- Job: one contact of a twist switch, and the conductor from the mouth of a battery tube to its far end.
- Datum: the tube's axis; z = 0 at the shoulder round its mouth, positive into the tube.
- Shoulder: from 7.8 to 9.7 mm radius, inside a 19.4 mm bore.
- A metal disc 17.3 mm across, on the cap, presses on this contact from outside. Switched off, it stands 0.5 mm away and must not touch.
- The tube's bore tapers from 7.8 mm radius to 7.3 at z = 53.6. A groove along it takes a conductor up to 2.2 mm wide; its floor runs from 8.55 mm radius at the mouth to 7.77 at z = 53.6.
- An AA cell up to 14.5 mm across slides past.
- End wall to z = 54.8, with a slot 1 × 2.2 mm centred 7.67 mm off the axis, sealed with resin later. A lead is soldered on outside.
- 1.2 A at most.
- Quantity: 200,000 a year.

Two jobs, a contact face and a long conductor, fit in one piece of nickel-plated brass strip, so there is no joint between them. It is blanked flat and the tail is then bent up.

The foot is a C from 7.85 to 9.45 mm radius. The disc overlaps it by 0.8 mm, on both sides of the tube, and presses it against the shoulder. The C is open opposite the tail, so that in the flat blank the tail can lie across the middle and out through the gap. Notches 0.8 mm wide beside the tail keep the bend clear of the foot.

The tail is 2 × 0.4 mm and leans with the bore's taper, so its inner face stays out of the cell's way. Its 57 mm add about 4 milliohms. The end passes the slot and stands 1.5 mm out; once potted, it keeps the foot from following the disc.

The model, in OpenSCAD:

```openscad
// Return strip.
//
// z = 0 is the foot's face toward the disc, so the brief's datum, the shoulder, lies at z = 0.4 here.
// TUBE_END and PLUG_END count from a point 6.7 outside the shoulder.

$fn = 96;

TUBE_END = 60.3;
BORE_D = [15.6, 14.6];  // at the mouth and at the far end
PLUG_END = 5.9;
DISC_T = 0.4;
STRIP_T = 0.4;
TAB_W = 2;
TAB_LENGTH = 2.7;
BEND_R = 0.35;
FOOT_R = [7.85, 9.45];  // the strip's C-shaped foot
FOOT_END = 128;  // it spans that angle each way
DISC_FACE = PLUG_END + DISC_T;
STRIP_LENGTH = TUBE_END + TAB_LENGTH - DISC_FACE;
STRIP_R = [BORE_D[0] / 2, BORE_D[1] / 2 - 0.03];  // of its inner face, at the foot and at the tip
STRIP_BEND = STRIP_R[0] + STRIP_T + BEND_R;

function polar(r, angle) = r * [cos(angle), sin(angle)];

function xy(c) = [c[0], c[1]];

// The points of an arc of radius r that rounds corner p between its neighbours a and b.
function fillet(a, p, b, r) =
    let (
        d = (p - a) / norm(p - a),
        e = (b - p) / norm(b - p),
        turn = atan2(d[0] * e[1] - d[1] * e[0], d * e),
        side = sign(turn),
        centre = p - d * r * tan(abs(turn) / 2) + side * r * [-d[1], d[0]],
        start = atan2(d[1], d[0]) - 90 * side,
        n = ceil($fn * abs(turn) / 360)
    )
    [for (i = [0:n]) centre + polar(r, start + turn * i / n)];

// A face through corners [x, y] or [x, y, radius].
module rounded(corners) {
    n = len(corners);
    polygon([
        for (i = [0:n - 1])
            let (c = corners[i])
            each is_undef(c[2])
                ? [xy(c)]
                : fillet(xy(corners[(i + n - 1) % n]), xy(c), xy(corners[(i + 1) % n]), c[2])
    ]);
}

// Each arc is a corner between its two tangents.
function arc(r, start, end) =
    let (p = polar(r / cos((end - start) / 2), 180 - (start + end) / 2))
    [p[0], p[1], r - 0.05];

module foot_outline() {
    inner = FOOT_R[0];
    outer = FOOT_R[1];
    w = TAB_W / 2;
    notch = asin((w + 0.8) / inner);
    rim = [
        arc(outer, 0, 70),
        polar(outer, 110),
        arc(outer, 70, FOOT_END),
        polar(outer, 180 - FOOT_END)
    ];
    hole = [
        polar(inner, 180 - FOOT_END),
        arc(inner, 70, FOOT_END),
        polar(inner, 110),
        arc(inner, notch, 70),
        polar(inner, 180 - notch)
    ];
    half = concat(rim, hole, [[-STRIP_BEND, w + 0.8]]);
    rounded(concat(
        [[-outer, 0]],
        half,
        [for (i = [len(half) - 1:-1:0]) [half[i][0], -half[i][1], half[i][2]]]
    ));
}

module tail_profile() {
    root = -STRIP_R[0];
    tip = -STRIP_R[1];
    rounded([
        [-STRIP_BEND - 0.2, 0],
        [root, 0, BEND_R + STRIP_T],
        [tip, STRIP_LENGTH],
        [tip - STRIP_T, STRIP_LENGTH],
        [root - STRIP_T, STRIP_T, BEND_R],
        [-STRIP_BEND - 0.2, STRIP_T]
    ]);
}

union() {
    linear_extrude(STRIP_T) foot_outline();
    rotate([90, 0, 0]) linear_extrude(TAB_W, center = true) tail_profile();
}
```
